This piece closes each end of a three-way hydraulic valve, carries an outlet port and backs the ball's seat. Two per valve, 40,000 a year.

Measure from the shoulder that seats on the body's end face; the ball's centre is 24 mm inside it.

- Body: 26.4 mm counterbore to 5.5 deep, its first 1.5 tapering in from a 27.5 mouth, then M26 × 1.5 to 15.5. An O-ring, 23 bore and 2 cord, must seal in the counterbore.
- Seat: a plastic ring 20.7 across and 4.55 thick, which must be centred and backed 11.5 inside the shoulder, within 0.02.
- Outside: G1/2 port for 14 mm studs with a 27 mm shoulder, its face no more than 24 beyond the body. Flow bore 13. Until the pipe is fitted, a soft dust plug with a 21.5 mm land, 1.8 long, is pressed into the port's mouth.
- The valve's base is 17 below the port axis; nothing may stand lower.

At 315 bar the oil pushes the piece out with 17 kN; proof is 1.5 times that. A fitter holds it by spanner while tightening the pipe. Expect wash-down.

Hexagon bar gives the spanner flats for nothing, so the adapter is turned from 30 mm free-cutting steel, from both ends, and nickel plated. The corners are turned to 33.8 mm and stay 0.1 above the valve's base.

The port is 16 deep in an 18 mm head, so a 14 mm stud seats with 2 to spare. The thread runs out into a relief.

Inside the body, one neck of 23.2 mm diameter serves as thread relief and O-ring groove. It squeezes the 2 mm cord to 1.6, or 20%. Between neck and shoulder a 26.36 mm pilot centres the piece and leaves only 0.04 on the diameter for rubber to creep into. It also keeps the neck 5 mm away from the port's relief.

The nose ends at 15 and holds a 21 mm pocket, 3.5 deep, whose floor lies at 11.5. The 0.3 mm of play on the seat's diameter is room to swell.

The model, in CadQuery:

```python
"""Adapter."""

import math
import cadquery as cq

BLOCK_L = 48
BORE = 13  # flow bore
SPIGOT_D = 26
GLAND_D = 26.4
EDGE = 0.4
PORT_D = 20.955
PORT_DEPTH, RELIEF_D, RELIEF_W, RELIEF_R = 16, 21.2, 3, 1  # each thread runs out into a relief
MOUTH_D, MOUTH_DEPTH = 21.2, 2  # plain lead that grips the dust plug
HEX_AF, HEX_CORNERS, ADAPTER_L = 30, 33.8, 18
COLLAR_D, COLLAR_L, FACE_D, CROWN = 29.6, 2.2, 29, 30
PILOT_D, PILOT_L = GLAND_D - 0.04, 2.5  # centres the adapter, closes the gap behind the O-ring and keeps the neck away from the port's relief
NECK_D, NECK_W, NECK_R = 23.2, 2.8, 0.5  # thread relief and O-ring groove in one
NECK_END = PILOT_L + NECK_W
NOSE_D, NOSE_END = 24, 15
SEAT_D = 21
SEAT_BACK = 12.5


def turned(points):
    """The solid that an outline of (radius, z) sweeps about Z."""
    return cq.Workplane("XZ").polyline(points).close().revolve(360, (0, 0, 0), (0, 1, 0))


def port():
    """The room in a G1/2 port, downward from its face."""
    threaded = PORT_DEPTH - RELIEF_W
    room = turned([(0, 0), (MOUTH_D / 2, 0), (MOUTH_D / 2, -MOUTH_DEPTH), (PORT_D / 2, -MOUTH_DEPTH), (PORT_D / 2, -threaded),
                   (RELIEF_D / 2, -threaded), (RELIEF_D / 2, -PORT_DEPTH), (0, -PORT_DEPTH)])
    return room.faces("<Z").edges().fillet(RELIEF_R)


def spigot_outline():
    """The adapter's outside from its nose to the hexagon, before the neck is cut."""
    start = (SPIGOT_D - NOSE_D) / 2
    return [(NOSE_D / 2, -NOSE_END), (SPIGOT_D / 2, start - NOSE_END), (SPIGOT_D / 2, -NECK_END), (PILOT_D / 2, -NECK_END + NECK_R),
            (PILOT_D / 2, 0), (COLLAR_D / 2, 0), (COLLAR_D / 2, COLLAR_L), (HEX_CORNERS / 2, COLLAR_L + EDGE)]


def crown_outline():
    """The chamfer from the hexagon's corners to the port face."""
    return [(HEX_CORNERS / 2, ADAPTER_L - (HEX_CORNERS - FACE_D) / 2 * math.tan(math.radians(CROWN))), (FACE_D / 2, ADAPTER_L)]


outside = turned([(0, -NOSE_END), *spigot_outline(), *crown_outline(), (0, ADAPTER_L)])
outlet = port().translate((0, 0, ADAPTER_L))
neck = (
    cq.Workplane("XZ")
    .moveTo(NECK_D / 2 + NECK_R, -PILOT_L)
    .lineTo(NECK_D / 2 + NECK_W, -PILOT_L)
    .lineTo(NECK_D / 2 + NECK_W, -NECK_END)
    .lineTo(NECK_D / 2, -NECK_END)
    .lineTo(NECK_D / 2, -PILOT_L - NECK_R)
    .tangentArcPoint((NECK_R, NECK_R))
    .close()
    .revolve(360, (0, 0, 0), (0, 1, 0))
)
# the seat's pocket
seat = cq.Workplane("XY", origin=(0, 0, SEAT_BACK - BLOCK_L / 2)).circle(SEAT_D / 2).extrude(-NOSE_END)

adapter = (
    cq.Workplane("XY", origin=(0, 0, -NOSE_END))
    .polygon(6, HEX_AF / math.cos(math.radians(30)))
    .extrude(NOSE_END + ADAPTER_L)
    .intersect(outside)
    .cut(neck)
    .faces(">Z")
    .workplane(origin=(0, 0, ADAPTER_L))
    .hole(BORE)
    .cut(outlet)
    .cut(seat)
)

result = adapter
```
